Six short uprights per machine, 720 a year, hold the upper rails of a welded base frame above its lower rails. Please design one upright for all six places.

Measure z from the lower rail's top face. That rail is 50 mm square mild steel tube; the upper rail is 30 mm square, and its underside is at z = 132. Both run front to back, and the upright stands on their common centre line. At the two rear corners the upright's rear face must be flush with a plane 15 mm behind its own centre. A sheet skin is screwed to it there from behind, with M4 on the centre line at z = 22 and z = 110.

Allow 400 N down each upright, with uneven feet included, and 50 N sideways when an axis brakes. The frame is coated after it is joined.

A 30 mm square tube answers the geometry directly: it matches the upper rail's width, stands inside the lower rail's 50 mm, and puts its rear face 15 mm behind centre. It is S235, to weld to its neighbours, and is sawn square to 132 mm.

The 2 mm wall leaves 205 mm² of steel at a hole, so 400 N is about 2 MPa. The sideways 50 N, with both ends welded, bends it by 50 x 66 = 3.3 N m, or about 2 MPa. Strength does not set the size.

The skin's two screws need threads deeper than the wall. Two 6.1 mm holes in one face, 22 and 110 mm from the foot, take M4 rivet nuts, set after coating. Only the rear pair of uprights uses them. Drilling all six keeps one part and one jig, and nobody can weld in the wrong one.

The model, in FreeCAD:

```python
"""Leg."""

import FreeCAD as App
import Part
from FreeCAD import Vector

PAN = 3
UNDERSIDE = 55
WALL, TUBE_R = 2, 3
SILL = 50
TUBE = 30
SILL_Z = UNDERSIDE + PAN + SILL / 2
RAIL_Z = 255  # middle of the upper rail
LEG_HOLES = (130, 218)
RIVET_NUT = {3: (5.1, 8), 4: (6.1, 9)}
FORWARD = Vector(0, -1, 0)


def drill(shape, d, deep, way, points):
    return shape.cut([Part.makeCylinder(d / 2, deep, p, way) for p in points])


def nut_hole(shape, m, way, points):
    """Holes for rivet nuts in a tube's wall."""
    return drill(shape, RIVET_NUT[m][0], WALL, way, points)


def rounded_bar(side, long, r):
    bar = Part.makeBox(side, side, long, Vector(-side / 2, -side / 2, 0))
    upright = [e for e in bar.Edges if e.BoundBox.ZLength > long / 2]
    return bar.makeFillet(r, upright)


def square_tube(long, side):
    outside = rounded_bar(side, long, TUBE_R)
    inside = rounded_bar(side - 2 * WALL, long, TUBE_R - WALL)
    return outside.cut(inside)


def make_leg():
    foot = SILL_Z + SILL / 2
    leg = square_tube(RAIL_Z - TUBE / 2 - foot, TUBE)
    return nut_hole(leg, 4, FORWARD, [Vector(0, TUBE / 2, z - foot) for z in LEG_HOLES])


result = make_leg()
Part.show(result)
```
